Design the tray that holds four lead batteries under the seats of a greenhouse vehicle, 12 a year. Each battery is 138 x 229 x 210 mm and weighs 16.5 kg; they stand in a row with 8 mm between them and are slid in from one end of the row. From the tray's middle, two 30 mm wide bearers cross beneath at 200 mm to either side, two M8 tie rods of a hold-down pass through the floor at 299 mm on the centre line, and a cover that comes down outside is screwed on at 299 mm, 85 mm above the bearers.

The row is 4 x 138 + 3 x 8 = 576 mm long and weighs 66 kg. I fold a U from 2 mm S235, 644 mm long and 241 mm wide outside. That leaves 4 mm on each side of the batteries. The ends stay open so that the batteries can slide in; the tie rods then stand about 7 mm beyond the row and limit its travel.

The walls are 97 mm high. They guide the batteries, take the cover's screws 12 mm below their edge, and carry the load between the bearers. Over the 400 mm span, 650 N gives at most 32 N m. A flat sheet would see 200 MPa; the two walls bring that down to about 3 MPa.

The floor has 9 mm holes for the rods, and the walls have 3.8 mm pilots for tapping screws. The tray is welded to the bearers and painted with them, after its edges are broken by 0.3 mm.

CAD program (build123d, mm):

```python
"""Battery tray."""

import math
from build123d import *

BATTERY = (138, 229, 210)
TRAY_X = 318
TIE_X = 299
Y = Vector(0, 1, 0)
Z = Vector(0, 0, 1)
CLEAR = {3: 3.4, 4: 4.5, 5: 5.5, 6: 6.6, 8: 9, 10: 11, 12: 13.5}
PILOT = 3.8  # for 4.8 tapping screws
EDGE_BREAK = 0.3
CUT = Mode.SUBTRACT
STANDING = (Align.CENTER, Align.CENTER, Align.MIN)


def polar(r, angle, about=(0, 0)):
    return about[0] + r * math.cos(math.radians(angle)), about[1] + r * math.sin(math.radians(angle))


def heading(a, b):
    return math.degrees(math.atan2(b[1] - a[1], b[0] - a[0]))


def outline(points, mode=Mode.ADD):
    """A polygon in the open sketch; a third number rounds that corner."""
    with BuildSketch(mode=Mode.PRIVATE) as shape:
        Polygon(*[p[:2] for p in points], align=None)
        for x, y, r in (p for p in points if len(p) > 2):
            fillet(shape.vertices().sort_by_distance((x, y, 0))[0], r)
    add(shape.sketch, mode=mode)


def folded(points, t, r=None):
    """The section of a bent sheet: points run along one face, the metal lies on their left."""
    r, near, far = r or t, [], []
    for k, p in enumerate(points):
        a = heading(points[k - 1], p) if k else heading(p, points[1])
        turn = (heading(p, points[k + 1]) - a + 180) % 360 - 180 if k < len(points) - 1 else 0
        q = polar(t / math.cos(math.radians(turn / 2)), a + turn / 2 + 90, p)
        near.append((*p, r + t if turn > 0 else r) if abs(turn) > 1 else p)
        far.append((*q, r if turn > 0 else r + t) if abs(turn) > 1 else q)
    outline(near + far[::-1])


def break_edges(part, size):
    """Chamfers the outline and the windows of the open sheet piece on both its sides, round the bends too."""
    if not size:
        return
    beside = {}
    for face in part.faces():
        for edge in face.edges():
            beside.setdefault(edge, []).append(face)
    smooth = {edge for edge, faces in beside.items() if faces[0].normal_at(edge @ 0.5).dot(faces[-1].normal_at(edge @ 0.5)) > 0.999}
    sides = list(part.faces().sort_by(SortBy.AREA)[-2:])
    for face in sides:
        sides += {other for edge in face.edges() if edge in smooth for other in beside[edge] if other not in sides}
    chamfer([edge for face in sides for edge in face.edges() if edge not in smooth and not edge.is_closed], size)


def drill(d, points, way, depth):
    with Locations(*(Plane(p, z_dir=way) for p in points)):
        Cylinder(d / 2, depth, align=STANDING, mode=CUT)


TRAY_HALF, LID_SCREW_Z = BATTERY[1] / 2 + 6, 85
edge = EDGE_BREAK

with BuildPart() as part:
    with BuildSketch(Plane.YZ):
        folded([(-TRAY_HALF, LID_SCREW_Z + 12), (-TRAY_HALF, 0), (TRAY_HALF, 0), (TRAY_HALF, LID_SCREW_Z + 12)], 2)
    extrude(amount=TRAY_X + 4, both=True)
    drill(CLEAR[8], [(s * TIE_X, 0, 0) for s in (-1, 1)], Z, 2)
    drill(PILOT, [(s * TIE_X, -TRAY_HALF, LID_SCREW_Z) for s in (-1, 1)], Y, 2 * TRAY_HALF)
    break_edges(part, edge)

result = part.part
```
